This lid shuts a toy's lithium battery case so that only a screwdriver opens it, and holds down a foam pad that presses on the cell. Take the case's rim as height zero and measure back from its front edge: the inner side walls are 26.0 mm apart, the cell between them is 25 mm wide with its top at -1.4 mm and bears the pad, 2 mm thick when free, the case slides into a bay 30.2 mm wide whose roof is 1.0 mm above the rim, and a sprung hook in that roof, 12 mm wide, drops to 0.3 mm below the rim between 53.8 and 56.9 mm back and must find a square edge to hold. Pilot holes for 1.4 x 5 mm screws, with heads 1.2 mm high, are on the centre line 10.8 mm back, in a boss under a board whose top is at -2.9 mm, and 10 mm to each side 56.5 mm back, at -1.4 mm; a charge light on the board, 5.2 mm back and 0.6 mm left of centre, must stay visible.

With 1.0 mm between rim and roof, the lid can only be a thin plate: 0.75 mm of polypropylene, which leaves 0.25 mm to slide. It is 29.8 mm wide, and its front edge is chamfered to slip under the hook.

Screw heads 1.2 mm high would foul the roof, so each sits in a well that reaches down to its boss. The front well also clamps the board, which saves a screw.

A slot 14 mm wide starts 53.6 mm back. Its square front edge is what the hook catches, with 0.2 mm of play, and the two ears left beside it carry the rear screws.

A plate this thin would bow under the foam pad, so two lips run along its sides, 1.2 mm deep. They also locate it, 0.1 mm inside the case's walls. The light shows through a 1.2 mm hole. Everything draws straight from a flat parting.

The model, in FreeCAD:

```python
"""Battery lid, drawn in its place in the toy: z points up, with the case's rim at 20.1, and y points forward, with the case's front edge at 13.8."""

import math
import FreeCAD as App
import Part
from FreeCAD import Vector

THIN = 0.75
PLAY = 0.2  # between mouldings that slide or nest
CLEAR_R = 0.8
HEAD_ROOM_R = 1.55
BAY_HALF = 15.1
BAY_FRONT = 14
TRAY_HALF = 13.9
TRAY_TOP = 20.1
TRAY_WALL = 0.9
CELL_L = 37
CELL_Y = -20
BULKHEAD = CELL_Y - CELL_L / 2 - 0.4 - TRAY_WALL  # rear face of the cell's room
CATCH_W = 12
PACK_BOARD_Z = 16.4
CHARGE_LIGHT = (-0.6, 8.6)
PACK_SCREWS = [(0, 3, PACK_BOARD_Z), (-10, -42.7, 18.7), (10, -42.7, 18.7)]  # x, y and top of the boss; the first holds the board too
BOARD_T = 0.8


def tan(degrees):
    return math.tan(math.radians(degrees))


def both_sides(half):
    """A whole outline from its right half."""
    return half + [(-x, y) for x, y in half[::-1]]


def oblong(x, y, length, width):
    return [(x + i * length / 2, y + j * width / 2) for i, j in ((-1, -1), (1, -1), (1, 1), (-1, 1))]


def outline(corners, z):
    """The closed wire at height z through corners (x, y)."""
    return Part.makePolygon([Vector(x, y, z) for x, y in corners + corners[:1]])


def post(r, z0, z1, draft=0.6):
    """A round post or core pin from its root at z0 down to its tip of radius r at z1."""
    return Part.makeCone(r, r + (z0 - z1) * tan(draft), z0 - z1, Vector(0, 0, z1))


PACK_FRONT = BAY_FRONT - PLAY


def pack_plan(rear):
    """The lid's outline from its front edge back to y = rear; it tapers at the nose."""
    return both_sides([(BAY_HALF - PLAY, rear), (BAY_HALF - PLAY, PACK_FRONT - 4), (TRAY_HALF - 0.4, PACK_FRONT)])


def lid_wells():
    """Place and underside of each screw well of the lid."""
    return [(x, y, top + BOARD_T * (k == 0)) for k, (x, y, top) in enumerate(PACK_SCREWS)]


def make_battery_lid():
    top, lip_x, ear_y = TRAY_TOP + THIN, TRAY_HALF - TRAY_WALL - THIN / 2 - 0.1, PACK_SCREWS[1][1] - 3
    lid = Part.Face(outline(pack_plan(ear_y), TRAY_TOP)).extrude(Vector(0, 0, THIN))
    front = [e for e in lid.Edges if e.CenterOfMass.y > PACK_FRONT - 0.01 and e.CenterOfMass.z > top - 0.01]
    lid = lid.makeChamfer(0.3, front)

    # the catch's hook drops in here
    notch = Part.makeBox(CATCH_W + 2, 10, THIN + 2, Vector(-CATCH_W / 2 - 1, BULKHEAD - 10, TRAY_TOP - 1))
    upright = [e for e in notch.Edges if e.BoundBox.ZLength > 1]
    lid = lid.cut(notch.makeFillet(0.5, upright))

    # lips that locate and stiffen it
    added = []
    lip_l, lip_h = PACK_FRONT - BULKHEAD - 4, 1.4
    slim = 2 * lip_h * tan(1)
    for side in (-1, 1):
        x, y = side * lip_x, (BULKHEAD + PACK_FRONT) / 2
        root = outline(oblong(x, y, THIN, lip_l), TRAY_TOP + 0.2)
        tip = outline(oblong(x, y, THIN - slim, lip_l - slim), TRAY_TOP + 0.2 - lip_h)
        added.append(Part.makeLoft([root, tip], True, True))

    holes = []
    for x, y, foot in lid_wells():
        place = Vector(x, y, 0)
        added.append(post(HEAD_ROOM_R + THIN, TRAY_TOP + 0.2, foot).translated(place))
        holes.append(post(HEAD_ROOM_R, top + 1, foot + THIN).translated(place))
        holes.append(Part.makeCylinder(CLEAR_R, top - foot + 1, Vector(x, y, foot - 1)))

    # the charge light shines through it
    holes.append(Part.makeCylinder(0.6, THIN + 2, Vector(*CHARGE_LIGHT, TRAY_TOP - 1)))

    lid = lid.multiFuse(added).removeSplitter()
    for hole in holes:
        lid = lid.cut(hole)
    return lid.removeSplitter()


result = make_battery_lid()
Part.show(result)
```
